Until its cables are plugged in, a motor's two connectors need their contacts kept clean in transport and storage. Each connector ends in a barrel with an M23 x 1 outside thread, 19 mm long up to a collar 24.5 mm across, and an 18 mm mouth with the pins set back inside. The cover goes on and comes off by hand without tools and must not fall off in a crate; the barrel's axis lies at least 23 mm above the motor's top, and 40,000 covers are needed a year.

Screwing a cap on takes time, so this one is pushed over the thread. Its bore is 22.5 mm at the closed end, 0.5 mm less than the thread. Soft LDPE stretches the 2 % needed and grips the crests. The bore opens slightly toward the mouth, where a lead-in of 23.5 mm finds the thread.

The skirt is 18.5 mm long and stops 0.5 mm short of the collar when the cap is fully home. Its wall is 1.3 to 1.8 mm thick, and 0.9 mm at the lip. At the closed end a rim 28.5 mm across gives the fingers an edge to pull on, and it stays well clear of the motor's top.

The cap is injection moulded and parted behind the rim. The skirt's outside and bore are both tapered, so it leaves the mould without slides.

The part in CadQuery (millimetres):

```python
"""Socket cap. Its closed end lies on z = 0; the soft skirt stretches over the crests of the M23 x 1 thread."""

import math
import cadquery as cq

DRAFT = 0.5
BARREL_THREAD_D = 23
DUST_CAP_D, DUST_CAP_RIM_D, DUST_CAP_LENGTH, DUST_CAP_END = 26, 28.5, 20, 1.5


def tan(angle):
    return math.tan(math.radians(angle))


skirt, grip = DUST_CAP_LENGTH - DUST_CAP_END, BARREL_THREAD_D / 2 - 0.25
rounded = (DUST_CAP_RIM_D / 2 - 0.05, DUST_CAP_D / 2, grip)  # radii of the rounded edges

cap = (
    cq.Workplane("XZ")
    .polyline([(0, 0.6), (1.2, 0.6), (2.2, 0.2), (DUST_CAP_D / 2 - 0.8, 0.2), (DUST_CAP_D / 2 - 0.4, 0), (DUST_CAP_RIM_D / 2 - 0.05, 0), (DUST_CAP_RIM_D / 2, DUST_CAP_END),
               (DUST_CAP_D / 2, DUST_CAP_END), (DUST_CAP_D / 2 - skirt * tan(1), DUST_CAP_LENGTH), (grip + 0.5, DUST_CAP_LENGTH), (grip + skirt * tan(DRAFT), DUST_CAP_LENGTH - 0.8),
               (grip, DUST_CAP_END), (0, DUST_CAP_END)])
    .close()
    .revolve(360, (0, 0, 0), (0, 1, 0))
    .edges("%CIRCLE")
    .filter(lambda e: any(abs(e.radius() - r) < 1e-3 for r in rounded))
    .fillet(0.5)
)

result = cap
```
